In a robot's swing arm, this gear takes drive from the track pulley and passes it to the arm's wheels. A 25 mm arm shaft runs through it and turns separately. Axial sizes start at a fixed bush face on the hull side.

- Everything fits between that face and the arm's flange at 30.5.
- The pulley's socket is a hexagon 30 across flats, from 0.5 to 7.5. The gear enters it as the arm is pushed on.
- A lip seal 35 x 42 x 4 lies from 11.5 to 15.5, its lip near 14.4. It keeps the arm's oil in and is slid over the gear from the hull end.
- The idler has 17 teeth, module 2, 20 degrees, from 16.7 to 26.7, at 38 centres.
- The gear is carried on the shaft by a bush 28 outside, 15 long, with a 1.5 flange at its outer end, and an O-ring 25 x 1.8 behind it.
- Peak torque 28 N m.
- Twenty a year.

Hexagon, seal land and teeth follow each other within 29 mm, so they are one piece of 42CrMo4. The centres fix 21 teeth. At 28 N m the tooth force is 28/0.021 = 1,330 N, and with a form factor of 0.33 the root sees 1,330 / (10 × 2 × 0.33) = 200 MPa. The teeth are hardened, and so is the land, which is then ground.

The hexagon is 29.9 across flats, cut on a 32 mm round. From there a 20 degree cone rises to the 35 mm land, so the seal's lip slides up without being cut. The price is shorter flats.

The bush seat is 17.5 deep: 15 for the bush and 2.5 for the O-ring. It leaves 4.5 mm of steel under the tooth roots. Ahead of it the bore is 26, which clears the shaft but leaves the hexagon only about 2 mm thick at its flats.

CAD program (CadQuery, mm):

```python
"""Root gear. z = 0 is its hull end, 0.2 outside the bush face from which the brief measures; z points away from the hull."""

from math import acos, cos, degrees, hypot, pi, radians, sin, sqrt, tan
import cadquery as cq

SEAL_RAMP = 20  # degrees; the cone that leads a seal onto its shaft
CORD_GROOVE = (2.5, 1.4)
MODULE, BACKLASH = 2, 0.12  # of all gears
ROOT_TEETH = 21
TRACK_X = 154
HULL_HALF = 113
PULLEY_W = 60
PULLEY_HUB_H = 53
PULLEY_X = TRACK_X - PULLEY_W / 2
STUB_LENGTH = 65
BUSH, BUSH_FLANGE = (25, 28, 16.5), (35, 1.5)
GLAND_W, SHAFT_PASS = CORD_GROOVE[0], 26  # an O-ring lies between each outer bush and the shoulder behind it
BUSH_SEAT = BUSH[2] - BUSH_FLANGE[1] + GLAND_W
END_PLAY, HEX_PLAY = 0.2, 0.1
FLANGE_X = PULLEY_X + PULLEY_HUB_H
FLANGE_H = 10
DRIVE_HEX = 30
HEAD_X = HULL_HALF + STUB_LENGTH + BUSH_FLANGE[1] + END_PLAY  # the gear's hull end, END_PLAY away from the fixed bush face
ROLLER_SHIM = (18, 1)
ARM_ROOT_X = 190
ARM_END_FLOOR = 5
ROOT_SEAL = (35, 42, 4)
ROOT_ENTRY = 32  # DIN 3760 lead-in for the root seal's 35 shaft
WHEEL_GEAR_W = 10
ARM_FLANGE_X = 210


def polar(r, angle):
    return r * cos(radians(angle)), r * sin(radians(angle))


def chamfered(points):
    """An outline of (r, z) corners; a third number is that corner's chamfer."""
    out = []
    for k, p in enumerate(points):
        if len(p) == 2:
            out.append(p)
            continue
        for q in (points[k - 1], points[(k + 1) % len(points)]):
            share = p[2] / hypot(q[0] - p[0], q[1] - p[1])
            out.append((p[0] + (q[0] - p[0]) * share, p[1] + (q[1] - p[1]) * share))
    return out


def turn(points):
    return cq.Workplane("XZ").polyline(chamfered(points)).close().revolve(360, (0, 0, 0), (0, 1, 0))


def mill_hexagon(body, af, z0, z1):
    waste = (
        cq.Workplane("XY", origin=(0, 0, z0))
        .circle(af)
        .polygon(6, af / cos(radians(30)))
        .extrude(z1 - z0)
    )
    return body.cut(waste)


def tip_radius(teeth):
    return MODULE * (teeth + 2) / 2


def gear_outline(sketch, teeth):
    """Involute teeth, 20 degrees, with one tooth on +x."""
    r = MODULE * teeth / 2
    base, tip, root = r * cos(radians(20)), tip_radius(teeth), r - 1.25 * MODULE
    involute = lambda q: sqrt(max(q * q / base**2 - 1, 0)) - acos(min(base / q, 1))
    half = lambda q: degrees((pi * MODULE / 2 - BACKLASH) / (2 * r) + involute(r) - involute(q))
    foot = max(base, root + 0.6)
    radii = [foot + (tip - foot) * k / 4 for k in range(5)]
    toe = half(foot) + degrees(0.35 / root)
    pitch = 360 / teeth
    sketch = sketch.moveTo(*polar(root, -toe))
    for k in range(teeth):
        a = k * pitch
        sketch = (
            sketch.lineTo(*polar(foot, a - half(foot)))
            .spline([polar(q, a - half(q)) for q in radii[1:]], includeCurrent=True)
            .threePointArc(polar(tip, a), polar(tip, a + half(tip)))
            .spline([polar(q, a + half(q)) for q in radii[-2::-1]], includeCurrent=True)
            .lineTo(*polar(root, a + toe))
            .threePointArc(polar(root, a + pitch / 2), polar(root, a + pitch - toe))
        )
    return sketch.close()


ROOT_FLOOR_X = ARM_ROOT_X + ARM_END_FLOOR
WHEEL_GEAR_X = ROOT_FLOOR_X + ROLLER_SHIM[1] + END_PLAY  # inner face of the three gears; the idler has a shim on each side


def cut_gear_teeth(body, teeth, z0, z1):
    gaps = cq.Workplane("XY", origin=(0, 0, z0)).circle(tip_radius(teeth) + 1)
    return body.cut(gear_outline(gaps, teeth).extrude(z1 - z0))


ROOT_LENGTH, ROOT_HEX = ARM_FLANGE_X - END_PLAY - BUSH_FLANGE[1] - HEAD_X, FLANGE_X + FLANGE_H + 0.5 - HEAD_X
ROOT_FACES = (WHEEL_GEAR_X - HEAD_X, WHEEL_GEAR_X + WHEEL_GEAR_W - HEAD_X)


def root_gear_profile(stock=0):
    """stock: what is left on the seal's land and the bush's seat for grinding."""
    land, tips, seat = ROOT_SEAL[0] / 2 + stock, tip_radius(ROOT_TEETH), BUSH[1] / 2 - stock
    ramp = (land - ROOT_ENTRY / 2) / tan(radians(SEAL_RAMP))
    return [(SHAFT_PASS / 2, 0, 0.5), (ROOT_ENTRY / 2, 0, 1.3), (ROOT_ENTRY / 2, ROOT_HEX), (land, ROOT_HEX + ramp),
            (land, ROOT_FACES[0]), (tips, ROOT_FACES[0]), (tips, ROOT_FACES[1]), (ROOT_SEAL[0] / 2, ROOT_FACES[1]),
            (ROOT_SEAL[0] / 2, ROOT_LENGTH), (seat, ROOT_LENGTH, 0.5 + stock), (seat, ROOT_LENGTH - BUSH_SEAT), (SHAFT_PASS / 2, ROOT_LENGTH - BUSH_SEAT)]


gear = turn(root_gear_profile())
gear = cut_gear_teeth(gear, ROOT_TEETH, *ROOT_FACES)
gear = mill_hexagon(gear, DRIVE_HEX - HEX_PLAY, 0, ROOT_HEX)

result = gear
```
